One side of a robot's upper arm carries cables from a window in the casting to the hollow elbow joint. Please close that side, smoothly enough that case flaps don't catch and the arm wipes clean.

The origin is the elbow axis, on the casting's flat face; x points away from the shoulder, y up with the arm level. The face has M4 threads at (−218, 66), (−45, 65), (66, 0), (−45, −58) and (−218, −36). It is rounded at the elbow with a radius of 73.5. Its lower edge is hollow, with a radius of 604 about (−200, −650).

Under the cover are the window (x −237 to −145, y −24 to 46), a joint hub of Ø116, up to 9.5 high, at the origin, and a cable guide 32 high at x −142 to −116, y −8 to 43. A 2.5 mm wear lining goes on the ceiling above the guide. The cover bears no load but takes knocks. 500 a year, for several years.

The guide and the lining need 32 + 2.5 = 34.5 mm inside. The cover is 38 mm high with a 2.8 mm wall, which leaves 35.2.

Its outline wraps a 72 mm radius at the elbow and two of 24 mm beyond the window. The sides lean in more and more towards the top, by 20 mm in all, and the shoulder end slopes back by a further 34. Nothing on the outside stands up for a flap to catch on, and the shell draws straight out of a two-plate mould.

The lower side follows the casting's hollow edge, 2 mm inside it, with a hollow of radius 606 about (−200, −650) between the lower 24 mm radius and the 72. A straight side would overhang that edge by up to 5.8 mm, which leaves a ledge that flaps can catch on and, inside the 2.8 mm wall, a slot up to 3 mm wide and about 120 long. The wear lining's lower side has to follow too, with a radius of 628.5 about the same point, and its designer is asked for that.

ABS takes knocks and moulds with a good white face. Moulding forms the shell, screw lands and recesses in one shot, and the tool serves for years.

Each screw head lies in a scallop that opens outwards, on a 3 mm land. The land's 5.92 mm hole takes a pressed Ø6 metal sleeve, so the screw clamps metal and not plastic. Behind each scallop the boss blends into the wall with a 1.4 mm radius.

CAD program (CadQuery, mm):

```python
"""Arm cable cover."""

import cadquery as cq
from math import asin, atan2, cos, hypot, pi, radians, sin, tan


def polar(radius, angle, about=(0, 0)):
    return about[0] + radius * cos(radians(angle)), about[1] + radius * sin(radians(angle))


# The negative radius is a hollow, which follows the casting's lower edge
OUTLINE = [(-231, -18, 24), (-200, -650, -606), (0, 0, 72), (-231, 49, 24)]
LOW = (0, 3)
WALL = 2.8
ROWS = [(0, 0, 0), (12, 1.2, 7), (23, 3.6, 16), (31, 8, 24), (36, 14, 30), (38, 20, 34)]
SCREWS = [((-218, 66), 90), ((-45, 65), 90), ((66, 0), 0), ((-45, -58), -97), ((-218, -36), -97)]
SCREW_HEAD = 7

COVER_LAND = 3  # at a cover screw
COVER_SLEEVE = 6
SLEEVE_GRIP = 0.08
NOTCH_PLAY, BOSS_WALL, BOSS_SHIFT, NOTCH_DRAFT, NOTCH_TOP = 0.8, 1.6, 1, 2, 45


def arcs(outline, inset=0):
    """Start, middle and end of the arc on each circle of an outline."""
    circles = [(u, v, r - inset) for u, v, r in outline]
    heading = [atan2(b[1] - a[1], b[0] - a[0]) + asin((a[2] - b[2]) / hypot(b[0] - a[0], b[1] - a[1]))
               for a, b in zip(circles, circles[1:] + circles[:1])]
    found = []
    for k, (u, v, r) in enumerate(circles):
        turn = (heading[k] - heading[k - 1]) % (2 * pi) - (2 * pi if r < 0 else 0)
        angles = [heading[k - 1] + turn * share for share in (0, 0.5, 1)]
        found.append([(u + r * sin(a), v - r * cos(a)) for a in angles])
    return found


def loop(outline, level=0, inset=0):
    bends = arcs(outline, inset)
    wire = cq.Workplane("XY", origin=(0, 0, level)).moveTo(*bends[0][0]).threePointArc(*bends[0][1:])
    for start, middle, end in bends[1:]:
        wire = wire.lineTo(*start).threePointArc(middle, end)
    return wire.close().val()


def cover_loft(wall=0):
    """The cover's outside, or with wall the room in it; the rim lies on z = 0."""
    height, sections = ROWS[-1][0], []
    for z, inset, back in ROWS:
        rise = z / height
        drawn_back = [(u + back * (k in LOW), v, r) for k, (u, v, r) in enumerate(OUTLINE)]
        sections.append(loop(drawn_back, z - wall * rise, inset + wall * (1 - 0.7 * rise**4)))
    return cq.Solid.makeLoft(sections)


def cover_notches():
    """The scallops that the screw heads lie in."""
    r = SCREW_HEAD / 2 + NOTCH_PLAY
    spread = (NOTCH_TOP - COVER_LAND) * tan(radians(NOTCH_DRAFT))
    notches = []
    for p, way in SCREWS:
        outline = [(*p, r), (*polar(16, way, p), r + 2)]
        notches.append(cq.Solid.makeLoft([loop(outline, COVER_LAND), loop(outline, NOTCH_TOP, -spread)], True))
    return notches


def cover_room():
    """The boss behind each scallop blends into the wall with half the wall's thickness"""
    r = SCREW_HEAD / 2 + NOTCH_PLAY + BOSS_WALL + BOSS_SHIFT
    boss = cq.Solid.makeCone(r, r + NOTCH_TOP * tan(radians(NOTCH_DRAFT)), NOTCH_TOP + 1,
                             cq.Vector(BOSS_SHIFT, 0, -1), cq.Vector(0, 0, 1))
    bosses = [boss.rotate(cq.Vector(0, 0, 0), cq.Vector(0, 0, 1), way).translate(cq.Vector(*p, 0)) for p, way in SCREWS]
    return (
        cq.Workplane(obj=cover_loft(WALL).cut(*bosses))
        .faces("%CONE")
        .edges()
        .filter(lambda e: e.Center().z > 0.01)
        .fillet(WALL / 2)
    )


pins = (
    cq.Workplane("XY")
    .pushPoints([p for p, _ in SCREWS])
    .circle((COVER_SLEEVE - SLEEVE_GRIP) / 2)
    .extrude(COVER_LAND)
)

result = cq.Workplane(obj=cover_loft().cut(*cover_notches())).cut(cover_room()).cut(pins)
```
